The last wrist joint of our robot arm must turn 175° each way and then stop, so one stop serves both directions. Please design the piece that takes the blow.

Sizes are in mm from the joint's axis and a plane z = 0, with z toward the output. A 5 mm steel pin turns with the output at radius 40.5, its tip at z = -2. Around 180° the housing has a groove 8 wide at mean radius 41.6, floor at z = -4, running 26° to each side. A bearing ring turns above it at z = 3. Below the groove floor lie two plastic buffers, from z = -9 to -4, their faces 5.4 apart and centred on 180°.

Your part passes the pin's blow of 86 N·m, or 2.1 kN, to either buffer and moves with it as it crushes by 2.5 mm. We need 800 a year.

Twice 175° leaves 10° of the circle, which is 7.1 mm at radius 40.5. The pin takes 5 mm of that, which leaves 2.1 mm for web and play, so the web it strikes is 1.5 mm at its thinnest. Contact then comes at about 175.4°.

So thin a web calls for steel: 42CrMo4, milled from hardened and tempered bar. The pin enters from either end through a slot 6 mm wide and 5 deep. The slot's round ends thicken the web toward its sides, and a 1.5 mm floor and an outer wall of about 2 mm back it up.

A 5 mm round boss reaches 4.5 mm down between the buffers, with about 0.2 mm on each side and 0.5 below. It carries 2.1 kN over 19.6 mm², about 107 MPa in shear. With the push at mid-height, bending adds 2,100 × 2.25 / 12.3 = 384 MPa at its root, which tempered 42CrMo4 bears.

The body is 7.7 mm wide, for 0.15 mm of play each side. It spans 18° to each side plus its round ends, which leaves 8° of sliding; the buffer's 2.5 mm needs 3.4°.

The part in CadQuery (millimetres):

```python
"""Stop slider. The striker runs in from either end, up to the web in its middle."""

import math
import cadquery as cq

# what the arm's last two joints share
STOP, STOP_FLOOR, STOP_TOP = 5, -2.5, 2.5
GROOVE_W = 8
OUT_R, OUT_CIRCLE = 45, 40.5


def polar(r, angle):
    return r * math.cos(math.radians(angle)), r * math.sin(math.radians(angle))


GROOVE_R = OUT_R + 0.6 - GROOVE_W / 2


def track(r, width, floor, reach, middle=0):
    """A groove in a housing, whose cutter goes so many degrees to each side."""
    start, end = middle - reach, middle + reach
    inner, outer = r - width / 2, r + width / 2
    cap = math.hypot(r, width / 2)
    lead = math.degrees(math.atan2(width / 2, r))
    return (
        cq.Workplane("XY", origin=(0, 0, floor))
        .moveTo(*polar(outer, start))
        .threePointArc(polar(outer, middle), polar(outer, end))
        .threePointArc(polar(cap, end + lead), polar(inner, end))
        .threePointArc(polar(inner, middle), polar(inner, start))
        .threePointArc(polar(cap, start - lead), polar(outer, start))
        .close()
        .extrude(STOP_TOP - floor)
    )


BUFFER_T = 5
STOP_PLAY = 0.15
SLIDER_SPAN, SLIDER_DECK, SLIDER_WEB, SLIDER_BOSS = 18, 1.5, 1.5, 5

SLIDER_FLOOR = STOP_FLOOR - SLIDER_DECK
SLIDER_SLOT_REACH = 180 - math.degrees((SLIDER_WEB + STOP + 1) / 2 / OUT_CIRCLE)
SLIDER_FOOT = (-GROOVE_R, 0, SLIDER_FLOOR - BUFFER_T + 0.5)

slider = track(GROOVE_R, GROOVE_W - 2 * STOP_PLAY, SLIDER_FLOOR, SLIDER_SPAN, 180)
boss = cq.Workplane("XY", origin=SLIDER_FOOT).circle(SLIDER_BOSS / 2).extrude(BUFFER_T)
slot = track(OUT_CIRCLE, STOP + 1, STOP_FLOOR, SLIDER_SLOT_REACH)

result = slider.union(boss).cut(slot)
```
